At each end of a boom's crossbeam, a vertical 25 mm square post must be held firmly, yet slide when its height is reset. Design the piece between beam end and post; 600 a year.

Datum is the centre of the beam's end. The beam is a closed stainless tube, 60 mm high and 30 mm wide. The post runs vertically across the end. Square M6 U-bolts, with legs 31 mm apart, will hold it, and their nuts go on the beam's side. In a snag, the boom pushes the post fore or aft with 245 N, up to 1,029 mm below the datum. The machine is hosed and sprayed daily.

One U-bolt would let the post pivot, so the plate takes two, 86 mm apart. The snag then loads the lower one with 245 x 1,072 / 86 = 3.1 kN. One leg bearing alone on 3 mm plate sees 3,100 / 18 = 172 MPa, which 304 carries.

The holes are 43 mm above and below the centre. That puts the nuts about 7 mm clear of the 60 mm beam, with room for the weld. They are 6.6 mm in diameter and 31 mm apart across the plate.

A width of 52 mm leaves 7 mm of metal outside each hole, and a height of 112 mm leaves nearly 10 mm. The corners have a 4 mm radius. A 6 mm hole in the centre vents the beam while it is welded. Left open, it would let in hose water, since the post covers it but does not seal it, and the water would stand in the lower half of the beam. So once the welds are cold, the hole is filled with neutral-cure silicone sealant and wiped flush. The sealant cures before the post goes on, so that the post doesn't stick to it and still slides. The plate is flat, so it is laser-cut and tumbled, with no bending.

CAD program (CadQuery, mm):

```python
"""Beam end plate, drawn lying flat: z = 0 is the face on the beam's end, z points out to the post, and the post runs along y."""

import cadquery as cq

CLEAR = {3: 3.2, 4: 4.5, 5: 5.5, 6: 6.6, 8: 9, 10: 11, 12: 12.5}
TUBE = 25
PLATE_T = 3
CORNER_R = 4
END_PLATE_W = 52
BEAM_PLATE_H = 112
POST_CLAMP = 43
VENT_D = 6
U_PITCH = TUBE + 6

result = (
    cq.Workplane("XY")
    .box(END_PLATE_W, BEAM_PLATE_H, PLATE_T, centered=(True, True, False))
    .edges("|Z")
    .fillet(CORNER_R)
    .faces(">Z")
    .workplane(origin=(0, 0, PLATE_T))
    .rarray(U_PITCH, 2 * POST_CLAMP, 2, 2)
    .hole(CLEAR[6])
    .faces(">Z")
    .workplane(origin=(0, 0, PLATE_T))
    .hole(VENT_D)  # open for welding, then filled flush with silicone
)
```
